This is the middle of a sealed servo motor's body. Z runs back from its front face, on the shaft axis; Y is up. Sizes in mm.

1. Hold a steel core, 120.1 diameter, from Z 15 to 65, against 21.6 N m, also when hot. A 4 mm dowel at the top, Z 38, clocks it.
2. End brackets 85 apart, on spigots 4.8 long: 121 front, 118 rear, with O-rings. M5 screws reach in 10 in front at X, Y (37, 58), (−58, 37), (−37, −58), (58, −37), and 11 at the rear at (±37, ±58), (±58, ±37).
3. On top, a gasketed box 45 wide, Z 29 to 84: M4 screws at X ±13, Z 62; earth screw M4 at X −6.8, Z 71.5. Lead bush 13 (X) by 9 at X 4.5, Z 75, its flange 15.2 by 11.2 by 1, sunk flush.
4. Stay within 130 square; clear 13 mm screw heads at X, Y ±51.3.
5. Coolant splash. 20,000 a year.

The section is the same from end to end, so I extrude it in 6063-T6, saw it and bore it. The corners are recessed with a 12 mm radius, which clears the screw heads by 1.6 mm and leaves 4.4 mm of wall over the core.

The bore steps down from the front: 121, then 120, then 118 from Z 65. The core passes the front seat freely and stops on a 1 mm shoulder. Its 0.1 mm shrink fit fades near 90 °C, so retaining compound carries the torque: 360 N over 18,800 mm² is 0.02 MPa.

The M5 threads are 13 mm deep, with 2.5 mm of metal beside the recess. Shallow grooves run along the faces. On top they start 25 mm from the middle, which leaves a plain land 48 mm wide, enough for the 45 mm box and its gasket. The bush's recess is 1 mm deep, so its flange lies flush.

CAD program (CadQuery, mm):

```python
"""Frame."""

import math
import cadquery as cq


def slope(degrees):
    return math.tan(math.radians(degrees))


SIDE = 130
HALF = SIDE / 2  # also the height of the axis
LEAD_IN = 0.5
PITCH = {2.5: 0.45, 3: 0.5, 4: 0.7, 5: 0.8}
FRAME_AT, FRAME_L = 16, 85
FLAT_HALF, RECESS_R, EDGE_R = 42, 12, 1
GROOVE_W, GROOVE_DEPTH = 1.3, 1
TOP_GROOVES, SIDE_GROOVES = (25, 31, 37), (20, 26)  # the underside is grooved like the top
FRONT_SEAT_D, FRONT_SEAT_L, REAR_SEAT_D = 121, 6, 118
BOLT_OFF, BOLT_OUT, BOLT_THREAD = 37, 58, 13
FRONT_BOLTS = [(BOLT_OFF, BOLT_OUT), (-BOLT_OUT, BOLT_OFF), (-BOLT_OFF, -BOLT_OUT), (BOLT_OUT, -BOLT_OFF)]
REAR_BOLTS = FRONT_BOLTS + [(-x, y) for x, y in FRONT_BOLTS]
CORE_AT, SHEET, SHEETS = 31, 0.5, 100
CORE_L = SHEET * SHEETS
CORE_END = CORE_AT + CORE_L
STATOR_D = 120
KEY_AT = 54
KEY_D = 4
POWER_AT = 78
PEDESTAL_SCREWS = [(0, -13), (0, 13)]
LEAD_SLOT_AT, LEAD_SLOT_L, LEAD_SLOT_W = (13, 4.5), 13, 9
BUSH_FLANGE = 1.2
BUSH_FLANGE_T = 1
EARTH_AT = (9.5, -6.8)


def prism(points, length):
    """A prism on a closed figure through points; the third number rounds that corner."""
    body = cq.Workplane("XY").polyline([p[:2] for p in points]).close().extrude(length)
    for radius in sorted({p[2] for p in points}):
        corners = [p[:2] for p in points if p[2] == radius]
        body = (
            body.edges("|Z")
            .filter(lambda e: any(math.dist((e.Center().x, e.Center().y), c) < 1e-4 for c in corners))
            .fillet(radius)
        )
    return body


def turned(points):
    """A figure in XZ, turned about the Z axis."""
    return cq.Workplane("XZ").polyline(points).close().revolve(360, (0, 0, 0), (0, 1, 0))


def frame_section():
    """A square with a recess in each corner for the mounting bolts, and its grooves, as one list of corners."""
    def face(offsets):
        lands = [v for o in sorted([*offsets, *[-o for o in offsets]]) for v in (
            (HALF, o - GROOVE_W / 2, 0.3), (HALF - GROOVE_DEPTH, o - GROOVE_W / 2, 0.4),
            (HALF - GROOVE_DEPTH, o + GROOVE_W / 2, 0.4), (HALF, o + GROOVE_W / 2, 0.3))]
        return [(HALF, -FLAT_HALF, EDGE_R), *lands, (HALF, FLAT_HALF, EDGE_R), (FLAT_HALF, FLAT_HALF, RECESS_R)]

    turns = (((1, 0), SIDE_GROOVES), ((0, 1), TOP_GROOVES), ((-1, 0), SIDE_GROOVES), ((0, -1), TOP_GROOVES))
    return [(x * c - y * s, x * s + y * c, r) for (c, s), offsets in turns for x, y, r in face(offsets)]


def tapped(size, length, plane, points):
    """Blind threads, plain at the major diameter, with the tap drill's run-on and point below."""
    core, depth = size - PITCH[size], length + 2 * PITCH[size]
    hole = turned([(0, 0), (size / 2, 0), (size / 2, -length), (core / 2, -length), (core / 2, -depth), (0, -depth - core / 2 * slope(20))]).val()
    return cq.Workplane(plane).pushPoints(points).eachpoint(lambda loc: hole.moved(loc), True)


def facing_front(z):
    """The plane at z whose normal points to the front; X is kept, so Y is turned over."""
    return cq.Plane(origin=(0, 0, z), xDir=(1, 0, 0), normal=(0, 0, -1))


def turned_over(points):
    return [(x, -y) for x, y in points]


FRAME_BORE = [(FRONT_SEAT_D / 2 + LEAD_IN, 0), (FRONT_SEAT_D / 2, 1), (FRONT_SEAT_D / 2, FRONT_SEAT_L), (STATOR_D / 2, FRONT_SEAT_L + 2),
              (STATOR_D / 2, CORE_END - FRAME_AT), (REAR_SEAT_D / 2, CORE_END - FRAME_AT), (REAR_SEAT_D / 2, FRAME_L - 1), (REAR_SEAT_D / 2 + LEAD_IN, FRAME_L)]
FRAME_TOP = cq.Plane(origin=(0, HALF, POWER_AT - FRAME_AT), xDir=(0, 0, 1), normal=(0, 1, 0))  # where the pedestal stands

top_holes = (
    cq.Workplane(FRAME_TOP)
    .pushPoints([LEAD_SLOT_AT]).slot2D(LEAD_SLOT_L, LEAD_SLOT_W, 90)
    .pushPoints([*PEDESTAL_SCREWS, EARTH_AT]).circle(4 / 2)
    .pushPoints([(KEY_AT - POWER_AT, 0)]).circle(KEY_D / 2)
    .extrude(-15)
)
bush_seat = (
    cq.Workplane(FRAME_TOP)
    .pushPoints([LEAD_SLOT_AT])
    .slot2D(LEAD_SLOT_L + 2 * BUSH_FLANGE, LEAD_SLOT_W + 2 * BUSH_FLANGE, 90)
    .extrude(-BUSH_FLANGE_T)
)

result = (
    prism(frame_section(), FRAME_L)
    .cut(turned([(0, 0), *FRAME_BORE, (0, FRAME_L)]))
    .cut(tapped(5, BOLT_THREAD, facing_front(0), turned_over(FRONT_BOLTS)))
    .cut(tapped(5, BOLT_THREAD, cq.Plane.XY((0, 0, FRAME_L)), REAR_BOLTS))
    .cut(top_holes)
    .cut(bush_seat)
)
```
